On top of a robot's aluminium forearm there is a hand hole, 112 mm along the arm and 52 across, through which the fitters reach the cables. It needs a lid. The machined seat round it is flat, 169 by 98 mm. From the hole's centre, six M6 threads lie at -66, 0 and +66 along the arm and 37 to either side.

When the arm is parked low, people will step on the lid: count on 1.5 kN in the middle, without a lasting dent. Dust should stay out. The lid moves with the arm, so it must not work loose. Yearly need: 120.

The step decides the thickness. On a strip as wide as the 52 mm span, 1.5 kN gives 1.5 x 1,500 / t²: 250 MPa at 3 mm, which is over the yield of S235, and 90 MPa at 5 mm, which leaves room for a jump. So the lid is 5 mm mild steel, laser-cut flat, tumbled and powder coated. A pressed lid with a stiffening bead could be thinner, but would need a tool for 120 pieces a year.

At 168 by 96 it stays inside the seat and laps the hole by 28 at the ends and 22 at the sides. That leaves room for all six screws on solid metal. Their holes are 6.6, and the screws at mid-length hold the long edges down against dust. The corners have a radius of 8.

The model, in CadQuery:

```python
"""Top cover. X runs along the arm from the elbow's axis, so the hole's centre is at X = 535, Y = 0; the underside is at Z = 0."""

import cadquery as cq

CLEAR = {3: 3.4, 4: 4.5, 5: 5.5, 6: 6.6, 8: 9, 10: 11, 12: 13.5, 16: 17.5, 20: 22}
TOP_HATCH = 535
TOP_COVER = (168, 96)
TOP_SCREWS = [(TOP_HATCH + dx, dz) for dx in (-66, 0, 66) for dz in (-37, 37)]
BRACKET_T = 5

result = (
    cq.Workplane("XY")
    .center(TOP_HATCH, 0)
    .rect(*TOP_COVER)
    .extrude(BRACKET_T)
    .edges("|Z")
    .fillet(8)
    .cut(cq.Workplane("XY").pushPoints(TOP_SCREWS).circle(CLEAR[6] / 2).extrude(BRACKET_T))
)
```
